**Purpose:** keep hands off the live busbars when a cabinet's rear panel is off, yet let staff inspect the joints.

Heights are from the floor, widths from the cabinet's middle, as seen from its front.

- It lies on two steel flanges, 239.5 to 261.5 out on each side, with M4 threads 248 out at heights 380, 1,150 and 1,920.
- Below, it laps a steel guard that ends at 305, with M4 threads at height 292, in the middle and 220 out.
- Room: 528 wide between the rear posts, top frame at 1,983.
- A hood beneath hooks in with two tabs, 20 × 2, at height 358, 139 and 199 to the left.
- Bare metal lies about 40 mm in front of it. The IEC 60529 finger presses with 10 N.
- Warm air and traces of gas must escape. 0 to 40 °C.
- Removable only with a tool; 1,000 a year.

Seeing the joints without opening the guard asks for a clear sheet, and live copper for one that is flame-retardant and doesn't shatter: polycarbonate. It stays flat, 520 × 1,704, and needs only routing; a laser would char the edges. A 3 mm cutter rounds the corners of the hood's slots to 1.5, which still clears the tabs.

Between the flanges the span is 479. At mid-height a 2 mm plate held along its edges bows about 22 mm under 10 N, which leaves some 18 to the metal. At the free top edge it bows nearly four times as much, about 80 mm, which is twice the gap: a finger could push such a sheet onto live metal there. The sheet is therefore 3 mm thick. That cuts the bow at the top edge to 80 × (2/3)³, about 24 mm, and leaves some 16; that is to be tested. The hood's front edges are placed 0.5 behind a 2 mm sheet and would foul this one, so the hood's designer is asked to cut them back by 1 mm.

Over the 1,628 mm between the outer screws, the plastic moves 1.7 mm more than steel for 20 °C. The nine holes are therefore 7 wide for M4 screws, which need large washers.

Air passes two fields of six slots, 5 × 30, near the bottom and the top. They lie at the left, away from the bars, and are too narrow for a finger. Two slots, 22 × 5, take the hood's tabs.

The model, in CadQuery:

```python
"""Busbar guard. Closes the busbars' trough up to the top frame, and laps over the steel guard below."""

import cadquery as cq

DECK = 79
BAY_HALF = 262  # half the bay's width; the sheet ends 2 inside it on each side
PLANE_TOP = 1982
BAY_VENT_W = 5
BAY_VENT_L = 30
BAY_VENT_PITCH = 12
BAY_VENTS = 6
TERMINAL_PITCH = 60
GUARD_T = 3  # at 2, a finger could push the free top edge onto live metal
GUARD_BOTTOM = 276
GUARD_SCREW_X = 248
GUARD_SCREW_Z = (380, 1150, 1920)
GUARD_VENT_X, GUARD_VENT_Z = -195, (420, 1950)  # out of a finger's reach of the bars
LAP_GUARD_COLLARS = [(k * 220, 292) for k in (-1, 0, 1)]
GUARD_SCREWS = [*[(s * GUARD_SCREW_X, z) for s in (1, -1) for z in GUARD_SCREW_Z], *LAP_GUARD_COLLARS]
SHIELD_H = 280
SHIELD_T = 2  # thickness of the hood and its tabs
SHIELD_SLOT = (SHIELD_T + 1, 22)
BREAKER_X = -169

sheet = (
    cq.Workplane("XZ")
    .moveTo(0, (GUARD_BOTTOM + PLANE_TOP - 2) / 2)
    .rect(2 * (BAY_HALF - 2), PLANE_TOP - 2 - GUARD_BOTTOM)
    .extrude(-GUARD_T)
    .edges("|Y")
    .fillet(5)
)

vents = (
    cq.Workplane("XZ")
    .pushPoints(
        [
            (GUARD_VENT_X + (i - (BAY_VENTS - 1) / 2) * BAY_VENT_PITCH, z)
            for z in GUARD_VENT_Z
            for i in range(BAY_VENTS)
        ]
    )
    .slot2D(BAY_VENT_L, BAY_VENT_W, 90)
    .extrude(-GUARD_T)
)

shield_slots = (
    cq.Workplane("XZ")
    .pushPoints([(BREAKER_X + s * TERMINAL_PITCH / 2, DECK + SHIELD_H - SHIELD_T / 2) for s in (-1, 1)])
    .rect(SHIELD_SLOT[1], 2 * SHIELD_T + 1)
    .extrude(-GUARD_T)
)

screw_holes = (
    cq.Workplane("XZ")
    .pushPoints(GUARD_SCREWS)
    .circle(7 / 2)  # room for the sheet to grow
    .extrude(-GUARD_T)
)

result = sheet.cut(vents).cut(shield_slots).cut(screw_holes)
```
